This part fixes an offset tool plate to the lower end of a robot's vertical shaft. Heights are from the shaft's tip; angles are seen from above, from the direction in which the tool stands out.

- Shaft: 20 mm h7, 14 mm bore, with a flat 1 mm deep at 15 mm height, facing 30°.
- A collar's lower face lies at 32 mm and may be touched.
- Plate: top face at -10 mm, with a 30 mm bore, four M6 threads on a 60 mm circle from 45°, and a 4 mm dowel on that circle at 270°, 5 mm proud.
- Loads: 6 kg of tool, 13 N m about the shaft, and 100 N upward at 105 mm offset.
- The tool must return to the same angle after removal, and the shaft must not be scored.
- It sits uncovered indoors and must not rust. 1,500 a year.

Upward push should not depend on friction, so the shaft's tip rests on a step where the 20 mm bore narrows to 14 mm. Torque and the tool's weight are left to a clamp. An M6 screw pulled to 10 kN gives at least 2 × 0.1 × 10 × 10 = 20 N m, against 13.

The clamp's jaws are freed by two saw cuts, 1.5 mm wide: one upright, and one across half of the hub. The bore below them stays whole and keeps the shaft straight. The upright cut is drawn for a 100 mm saw with its axis 41.5 mm from the shaft's and 49 mm above the tip, which leaves the arbor a radius of 27 mm. The axis of a 32 mm saw would pass only 4 mm outside the hub, where the arbor's flanges would hit it, and a 63 mm saw would leave them only 5 mm round its 16 mm bore. An M6 set screw on the shaft's flat restores the angle and cannot score the round surface.

The hub is 42 mm across and ends 31.5 mm above the tip, 0.5 mm below the collar. Without this gap, a collar set slightly low would keep the tip off its step and take the upward push by friction. Its flange, 76 by 8 mm, takes the four M6 screws and a 4.05 mm hole for the dowel. A 29.96 mm spigot centres it in the plate.

It is turned from 303 stainless, which needs no coating that clamping would wear, and passivated.

The part in OpenSCAD (millimetres):

```openscad
/*
Tool hub. Two saw cuts free the jaws that clamp the shaft; a set screw on its flat clocks the tool.

Origin on the shaft's axis, on the plate's top face, 10 mm below the shaft's tip; +x points to 210° in the brief's angles.
*/

$fn = 96;
eps = 0.01;

PLAY = 0.04;  // off every spigot
DOWEL_SLIP = 4.05;
SHAFT_D = 20;
SHAFT_BORE = 14;
FLAT_Z = 15;
SLIT = 1.5;

HUB_D = 42;
HUB_H = 41.5;  // the top stays 0.5 below the collar
HUB_FLANGE = 76;
HUB_FLANGE_T = 8;
HUB_FLOOR = 10;
HUB_PCD = 60;
HUB_SPIGOT = 30;
HUB_SPIGOT_H = 3;
HUB_CLOCK = 30;
HUB_CUT_Z = 19.5;
HUB_CLAMP = [15, 6, 31.5];  // the clamp's slit is on the +x side, opposite the flat
HUB_SAW = 100;
HUB_SAW_AT = [41.5, 59];  // the saw's arbor clears the hub

EDGE = 1;         // lead-in on the outer corners
BORE_EDGE = 0.4;  // lead-in on the bore's corners


module turned_hub() {
    spigot = (HUB_SPIGOT - PLAY) / 2;
    flange = HUB_FLANGE / 2;
    hub = HUB_D / 2;
    bore = SHAFT_BORE / 2;
    shaft = SHAFT_D / 2;  // takes a 20 h7 shaft end

    rotate_extrude($fn = 192)
        polygon([
            // outside, upwards
            [spigot - EDGE, -HUB_SPIGOT_H],
            [spigot, -HUB_SPIGOT_H + EDGE],
            [spigot, 0],
            [flange - EDGE, 0],
            [flange, EDGE],
            [flange, HUB_FLANGE_T - EDGE],
            [flange - EDGE, HUB_FLANGE_T],
            [hub, HUB_FLANGE_T],
            [hub, HUB_H - EDGE],
            [hub - EDGE, HUB_H],
            // bore, downwards
            [shaft + BORE_EDGE, HUB_H],
            [shaft, HUB_H - BORE_EDGE],
            [shaft, HUB_FLOOR],
            [bore + BORE_EDGE, HUB_FLOOR],
            [bore, HUB_FLOOR - BORE_EDGE],
            [bore, -HUB_SPIGOT_H + BORE_EDGE],
            [bore + BORE_EDGE, -HUB_SPIGOT_H]
        ]);
}


// A hole from its mouth at the origin, along +z into the metal.
module hole(d, depth) {
    translate([0, 0, -eps])
        cylinder(d = d, h = depth + eps);
}


module flange_hole(d, angle) {
    rotate([0, 0, angle])
        translate([HUB_PCD / 2, 0, -eps])
            cylinder(d = d, h = HUB_FLANGE_T + 2 * eps);
}


module hub_holes() {
    // plate
    for (k = [0 : 3])
        flange_hole(6.6, 45 - HUB_CLOCK + 90 * k);

    // dowel, reamed
    flange_hole(DOWEL_SLIP, 90 - HUB_CLOCK);

    // flat, tapped
    translate([-HUB_D / 2, 0, HUB_FLOOR + FLAT_Z])
        rotate([0, 90, 0])
            hole(6, 12);

    // thread, tapped
    translate(HUB_CLAMP)
        rotate([90, 0, 0])
            hole(6, 24);

    // head, clear and counterbored
    translate([HUB_CLAMP[0], HUB_D / 2, HUB_CLAMP[2]])
        rotate([90, 0, 0]) {
            hole(6.6, HUB_D / 2);
            hole(11, HUB_D / 2 - HUB_CLAMP[1]);
        }
}


module saw_cuts() {
    translate([0, -HUB_D, HUB_CUT_Z])
        cube([HUB_D, 2 * HUB_D, SLIT]);

    rotate([90, 0, 0])
        linear_extrude(SLIT, center = true)
            hull()
                for (rise = [0, HUB_H])
                    translate([HUB_SAW_AT[0], HUB_SAW_AT[1] + rise])
                        circle(d = HUB_SAW, $fn = 288);
}


difference() {
    turned_hub();
    hub_holes();
    saw_cuts();
}
```
